Please design the bracket that joins a scrubber's wheel drive to its kingpin and steers with it. Take the kingpin axis and the floor as datum.

The kingpin's flange faces down at 290 mm, with a 50 mm spigot and six M8 screws on an 88 mm circle: one at the front, one at the rear, and four at 45° to these. The drive wheel is 250 mm in diameter and 80 mm wide, centred under the kingpin, with its axle at 125 mm. The drive's mounting flange, 170 mm across, faces left, 60 mm from the kingpin axis. It has six M8 threads on a 152 mm circle, and the 130 mm motor case continues to the left through it.

The wheel carries 3 kN, and three times that over kerbs. In a skid the floor pushes it sideways with 2.4 kN. The drive's peak torque is 230 N m. It all runs in spray and grit, and nothing may hang lower than 30 mm. Quantity: 300 a year.

Because the drive is flanged on one side only, one leg is enough, and the wheel comes off past the open side. I bend an L from 12 mm S420MC plate after laser cutting.

The wheel's load acts under the kingpin, 66 mm from the leg's middle: 3,000 × 66 = 198 N m. At the bend the plate is 160 mm wide, so the stress is 198,000/3,840 = 52 MPa, and about 155 MPa over a kerb. A sideways skid adds 2,400 × 284 N mm, which makes 229 MPa. But these are figures for a straight plate. The bend's inside radius of 18 mm raises the stress on its inner face by a fifth: to 186 MPa over a kerb, and to 275 MPa in a skid. That is 40 MPa above the 235 MPa yield of plain S235, in which the fork would give way at the bend. So the plate is S420MC: it takes the same bend, and its yield of 420 MPa is 1.5 times the stress.

The top plate's underside is at 278 mm. Screw heads of 8 mm still leave 20 mm above the tyre. The leg widens to 180 mm round the 130.5 mm motor hole, and its foot is rounded about the axle, ending 35 mm above the floor. That leaves 9.5 mm of metal outside the drive's screw holes.

The screw holes are drilled in a jig.

The model, in build123d:

```python
"""Fork."""

import math
from build123d import *

def outline(points, inset=0):
    """A polygon of (u, v) or (u, v, corner radius), anticlockwise or not, moved in by inset."""
    corners = [Vector(p[0], p[1]) for p in points]
    ways = [(b - a).normalized() for a, b in zip(corners, corners[1:] + corners[:1])]
    turn = math.copysign(1, sum(a.cross(b).Z for a, b in zip(corners, corners[1:] + corners[:1])))
    edges, ends = [], []
    for k, (corner, point) in enumerate(zip(corners, points)):
        a, b = ways[k - 1], ways[k]
        inward = Vector(0, 0, turn).cross(a + b) / (1 + a.dot(b))
        corner, convex = corner + inward * inset, math.copysign(1, a.cross(b).Z * turn)
        radius = max(point[2] - convex * inset, 0) if len(point) > 2 else 0
        half = math.radians(a.get_angle(b)) / 2
        start, end = corner - a * radius * math.tan(half), corner + b * radius * math.tan(half)
        if radius:
            edges.append(Edge.make_three_point_arc(start, corner + (b - a).normalized() * radius * (1 / math.cos(half) - 1), end))
        ends.append((start, end))
    edges += [Edge.make_line(a[1], b[0]) for a, b in zip(ends, ends[1:] + ends[:1]) if (a[1] - b[0]).length > 1e-6]
    face = Face(Wire(edges))
    return face if face.normal_at().Z > 0 else -face


def both(half):
    """A symmetric outline from its half at +u."""
    return [*half, *((-p[0], *p[1:]) for p in reversed(half) if p[0])]


SIDES = (1, -1)
LEFT = (1, 0, 0)
REAR = (0, 1, 0)
CUT = Mode.SUBTRACT
COMMON = Mode.INTERSECT
CLEAR = {3: 3.4, 4: 4.5, 5: 5.5, 6: 6.6, 8: 9, 10: 11, 12: 13.5}  # ISO 273, medium
BEND = 1.5  # inside radius of a bend, in thicknesses


def seat(point, way, across=None):
    """A place on a face: its z looks out of the face."""
    return Plane(origin=point, x_dir=across, z_dir=way).location


def circle_of(place, diameter, count, start=0):
    return [place * Rot(0, 0, start + 360 * k / count) * Pos(diameter / 2, 0) for k in range(count)]


def under(places, depth):
    return [place * Pos(0, 0, -depth) for place in places]


def behind(places, depth):
    """The seats on the far face of what is so thick."""
    return [place * Rot(180, 0, 0) for place in under(places, depth)]


def extrude_on(plane, points, z0, z1, mode=Mode.ADD, inset=0):
    plane = Plane(plane) if isinstance(plane, Location) else plane
    extrude(plane.offset(z0) * outline(points, inset), z1 - z0, dir=plane.z_dir, mode=mode)


def extrude_x(points, x0, x1, mode=Mode.ADD, inset=0):
    extrude_on(Plane.YZ, points, x0, x1, mode, inset)


def extrude_y(points, y0, y1, mode=Mode.ADD, inset=0):
    extrude_on(Plane.XZ, points, -y1, -y0, mode, inset)


def rounds(places, diameter, z0, z1, mode=Mode.ADD):
    with Locations(*under(places, -z0)):
        Cylinder(diameter / 2, z1 - z0, align=(Align.CENTER, Align.CENTER, Align.MIN), mode=mode)


def drill(places, diameter, depth=60, above=0):
    rounds(places, diameter, -depth, above, CUT)


def bent(line, t):
    """The section of a bent sheet: one face runs along the line, and the metal lies to its left."""
    corners = [Vector(p[0], p[1]) for p in line]
    ways = [(b - a).normalized() for a, b in zip(corners, corners[1:])]
    near, far = [], []
    for point, corner, a, b in zip(line, corners, ways[:1] + ways, ways + ways[-1:]):
        other = corner + Vector(0, 0, t).cross(a + b) / (1 + a.dot(b))
        r, turn = point[2] if len(point) > 2 else BEND * t, a.cross(b).Z
        radii = [(r + t,), (r,)][:: 1 if turn > 0 else -1] if abs(turn) > 1e-9 else [(), ()]
        near.append((corner.X, corner.Y, *radii[0]))
        far.append((other.X, other.Y, *radii[1]))
    return near + far[::-1]


STEER_Y = 305
FORK_Z = 278
FORK_T = 12  # S420MC: S235 would yield at the bend in a skid
LEG_X = 60
DRIVE_Z = 125
STEER = Pos(0, STEER_Y, 0)
DRIVE = seat((0, STEER_Y, DRIVE_Z), LEFT, REAR)
FORK_HOLES = behind(circle_of(Pos(0, 0, FORK_Z), 88, 4, 45) + [Pos(0, s * 44, FORK_Z) for s in SIDES], 0)
DRIVE_HOLES = circle_of(Pos(0, 0, LEG_X + FORK_T), 152, 6)

top, x = FORK_Z + FORK_T, LEG_X + FORK_T
with BuildPart() as fork:
    extrude_y(bent([(x, DRIVE_Z - 90), (x, top), (-62, top)], FORK_T), -90, 90)
    extrude_x(both([(90, DRIVE_Z - 90, 89), (90, DRIVE_Z + 60, 40), (80, FORK_Z - 40, 40), (80, top)]), -62, x, COMMON)
    drill([Pos(0, 0, top)], 50.3, 20)
    drill(FORK_HOLES, CLEAR[8], 20)
    drill([STEER.inverse() * DRIVE * Pos(0, 0, x)], 130.5, 20)
    drill([STEER.inverse() * DRIVE * hole for hole in DRIVE_HOLES], CLEAR[8], 20)

result = fork.part
```
